- Carries the flux of twelve coils to the rotor of a servo motor. This is one sheet of an 80 mm pack. Datum: shaft axis, first tooth at the top, in mm.
- Rotor: 44.3 across, running inside with a gap of about 0.35.
- Coils: ready wound on bobbins with a hole 6.8 wide, pushed on radially from outside. Each fills radii 24.2 to 35.7.
- Outer ring: twelve flats 36 from the axis, each with a pocket 6.9 wide and 0.65 deep. The top pocket has a further slot, 2.3 wide, to radius 37.55, which sets the angle. The pack enters axially.
- Load: 20 N m peak, or 74 N tangential on each tooth of the pack.
- The teeth must keep their places while the coils go on.
- Quantity: 1,272,000 sheets a year.

The bobbins come from outside, so the teeth must be straight and have no outer heads. I make them 6.6 mm wide, which leaves 0.2 mm in the bobbin's hole.

Separate teeth would need a jig to hold the bore true. Instead, bridges 0.5 mm thick and 4 mm long join the tooth shoes at the 45 mm bore, and each sheet stays one piece. The bridges leak some flux past the rotor, but they are thin enough to saturate.

The tips reach radius 36.6, which leaves 0.05 mm to the pocket's floor. A tongue 2 mm wide on the top tooth fits the slot, so the pack enters at one angle only. It does not stop the pack from going in end for end.

The sheets are stamped from 0.5 mm M400-50A. One half-sheared peg in each tooth, at radius 33, locks it to the sheet below, so the long teeth cannot fan out.

The part in CadQuery (millimetres):

```python
"""Star lamination."""

import math
import cadquery as cq

SHEET = 0.5  # with its insulating coat
INTERLOCK_D, INTERLOCK_H, INTERLOCK_GRIP = 1.5, 0.3, 0.02
STAR_INTERLOCK_R = 33
TEETH = 12
HALF_SLOT = 180 / TEETH
STATOR_BORE, SHOE_BACK, BRIDGE, BRIDGE_W = 45, 24, 0.5, 4
TOOTH_W = 6.6
YOKE_INSIDE = 36
TOOTH_SEAT = 0.6
TONGUE_W, TONGUE_H = 2, 0.8  # on the top tooth, to clock the star
FIRST_TOOTH = 90


def polar(radius, angle):
    return radius * math.cos(math.radians(angle)), radius * math.sin(math.radians(angle))


TOOTH_ANGLES = [FIRST_TOOTH + k * 360 / TEETH for k in range(TEETH)]
STAR_INTERLOCKS = [polar(STAR_INTERLOCK_R, a) for a in TOOTH_ANGLES]

# Every sheet keeps its bridges between the tooth shoes
tip = YOKE_INSIDE + TOOTH_SEAT
shoes = (
    cq.Workplane("XY")
    .polygon(TEETH, 2 * SHOE_BACK / math.cos(math.radians(HALF_SLOT)))
    .extrude(SHEET)
    .rotate((0, 0, 0), (0, 0, 1), HALF_SLOT)
)
teeth = (
    cq.Workplane("XY")
    .polarArray((tip + STATOR_BORE / 2) / 2, 0, 360, TEETH)
    .rect(tip - STATOR_BORE / 2, TOOTH_W)
    .extrude(SHEET)
    .edges("|Z")
    .fillet(0.3)
)
tongue = (
    cq.Workplane("XY")
    .center(*polar(tip, FIRST_TOOTH))
    .rect(TONGUE_W, 2 * TONGUE_H)
    .extrude(SHEET)
    .edges("|Z")
    .fillet(0.3)
)
slots = (
    cq.Workplane("XY")
    .polarArray(STATOR_BORE / 2 + BRIDGE + 3 / 2, HALF_SLOT, 360, TEETH)
    .rect(3, BRIDGE_W)
    .extrude(SHEET)
    .edges("|Z")
    .fillet(0.5)
)
bore = cq.Workplane("XY").circle(STATOR_BORE / 2).extrude(SHEET)

pegs = (
    cq.Workplane("XY")
    .pushPoints(STAR_INTERLOCKS)
    .circle((INTERLOCK_D + INTERLOCK_GRIP) / 2)
    .extrude(-INTERLOCK_H)
)
sockets = (
    cq.Workplane("XY", origin=(0, 0, SHEET))
    .pushPoints(STAR_INTERLOCKS)
    .circle(INTERLOCK_D / 2)
    .extrude(-INTERLOCK_H)
)

result = shoes.union(teeth).union(tongue).cut(slots).cut(bore).union(pegs).cut(sockets)
```
